A delivery robot needs a liner for its goods compartment: 10 kg, at least 12 litres, and any spilt drink kept in. Take the tower's axis on top of the supporting plate as datum. M4 threads stand 100 mm either side, 100 ahead and 24 behind. Frame posts limit the width to 140 mm either side, a motor under the roof begins 70 behind, and the roof is 303.7 up. A curved door turns round the liner, its inside at a radius of 186 mm near the sill and 184 at the roof. Goods go in at the front over the outer shell's sill, 92.6 up, whose inside has a radius of 193; when the door is open, the gap there should be too narrow for small things to drop through. We build 3,000 a year.

The liner fills what posts, door and roof leave: 268 mm wide at the floor, with a front of 176 mm radius and a back 60 mm behind the axis, 303 high. With 1 degree of draft it grows to 278.6 mm at the top, just inside the 280 between the posts.

It is one ABS moulding with 3 mm walls. Below the mouth, walls and floor form a basin some 87 mm deep, so a spilt drink stays in; only four screw holes pierce it, and a sealing washer with bonded rubber, 9 mm across, closes each under its screw's head. The mouth's edge leans back by 4 degrees, so that the core can shut it off and still leave upward, without a slide.

A lip 2.5 mm thick runs out to a radius of 183.5 mm at the sill. It narrows the open door's slot from about 15 to 9.5 mm, and stays over 2 mm clear of the door. That alone is still too wide: a pen, a coin or a key card drops through, and even a lip that touched the door would leave 7 mm. So a self-adhesive brush strip, with a back 7 mm wide, is bonded to the wall's outside right under the lip, along its whole length. It stands out 15 mm from the wall, which is 9 mm beyond the lip, and leaves 0.5 mm to the shell. Its polyester bristles are 0.2 mm thick, about 20 to each mm of length. A pen or a coin weighs up to 0.1 N and rests on some 160 of them, which it bends by little over 1 mm; what is pushed down hard still gets through. So does what falls on them from higher up: some 40 mm are enough for a pen, and some 10 mm for a coin close to the shell, where only the tips hold it. The strip thus stops what slides or rolls into the gap, but for what is dropped into it the need isn't fully met. The shut door leaves the bristles 8.5 mm between wall and door, so they bend aside without a sharp fold. They press it outward with about 20 N, and at a friction of 0.25 drag on it with about 5 N. The designer of the door and its drive is asked to allow for both, since a door that hangs from its top alone could be pushed against the shell. Strip and sealing washers are bought, and the model below shows the moulding without them. Rounded corners make the inside easy to wipe.

CAD program (CadQuery, mm):

```python
"""Bin."""

import math
import cadquery as cq

WALL = 3
SILL_Z = 655
LUG = 2.5
HEAVY = 4.76
DECK = 3.04
SHEET = 2.28
CASTOR_HEIGHT = 70
POST_LENGTH = 149
CASTOR_PLATE_TOP = CASTOR_HEIGHT + HEAVY
DECK_Z = CASTOR_PLATE_TOP + POST_LENGTH
DECK_TOP = DECK_Z + DECK
FOOT_PLATE_Z = DECK_TOP + POST_LENGTH
FOOT_TOP = FOOT_PLATE_Z + SHEET
BIN_POST_LENGTH = 182
BIN_PLATE_Z = FOOT_TOP + BIN_POST_LENGTH
BIN_Z = BIN_PLATE_Z + SHEET
BIN_HALF, BIN_R, BIN_BACK, BIN_HEIGHT, BIN_MOUTH_Y = 134, 176, 60, 303, -112
BIN_SCREW, BIN_MIDDLE = (100, 62), (0, -38)
SILL_LIP_R = 183.5


def tan(degrees):
    return math.tan(math.radians(degrees))


def four(x, y, centre=(0, 0)):
    return [(centre[0] + i * x, centre[1] + j * y) for i in (-1, 1) for j in (-1, 1)]


def across(points):
    """A side view's polygon (y, z), drawn out over the robot's whole width."""
    return cq.Workplane("YZ").polyline(points).close().extrude(330, both=True)


CLEAR = {3: 3.4, 4: 4.5, 5: 5.5, 6: 6.6}  # ISO 273 medium


def bin_body(inset, bottom, top, draft=1):
    plans = []
    for z in (bottom, top):
        grow = z * tan(draft) - inset
        plan = (
            cq.Sketch()
            .circle(BIN_R + grow)
            .push([(0, BIN_BACK + grow - 150)])
            .rect(2 * (BIN_HALF + grow), 300, mode="i")
            .reset()
            .vertices()
            .fillet(22 + grow)
            .reset()
        )
        plans.append(plan.moved(cq.Location((0, 0, z))))
    return (
        cq.Workplane("XY")
        .placeSketch(*plans)
        .loft(ruled=True)
        .faces("<Z")
        .edges()
        .fillet(11 - inset)
    )


BIN_SILL = SILL_Z - 3 - BIN_Z


def bin_mouth():
    return across([(-300, BIN_SILL), (BIN_MOUTH_Y, BIN_SILL), (BIN_MOUTH_Y + 400 * tan(4), BIN_SILL + 400), (-300, BIN_SILL + 400)])


# narrows the slot that the open door leaves; a brush strip, bonded to the wall under it, closes the rest
lip = (
    cq.Sketch()
    .circle(SILL_LIP_R)
    .push([(0, BIN_MOUTH_Y - 1 - 50)])
    .rect(400, 100, mode="i")
    .reset()
    .vertices()
    .fillet(3)
    .reset()
)

screw_holes = (
    cq.Workplane("XY")
    .pushPoints(four(*BIN_SCREW, BIN_MIDDLE))
    .circle(CLEAR[4] / 2)
    .extrude(WALL)
)

liner = (
    bin_body(0, 0, BIN_HEIGHT)
    .union(cq.Workplane("XY", origin=(0, 0, BIN_SILL)).placeSketch(lip).extrude(-LUG))
    .cut(bin_body(WALL, WALL, BIN_HEIGHT + 1))
    .cut(bin_mouth())
    .cut(screw_holes)
)

result = liner
```
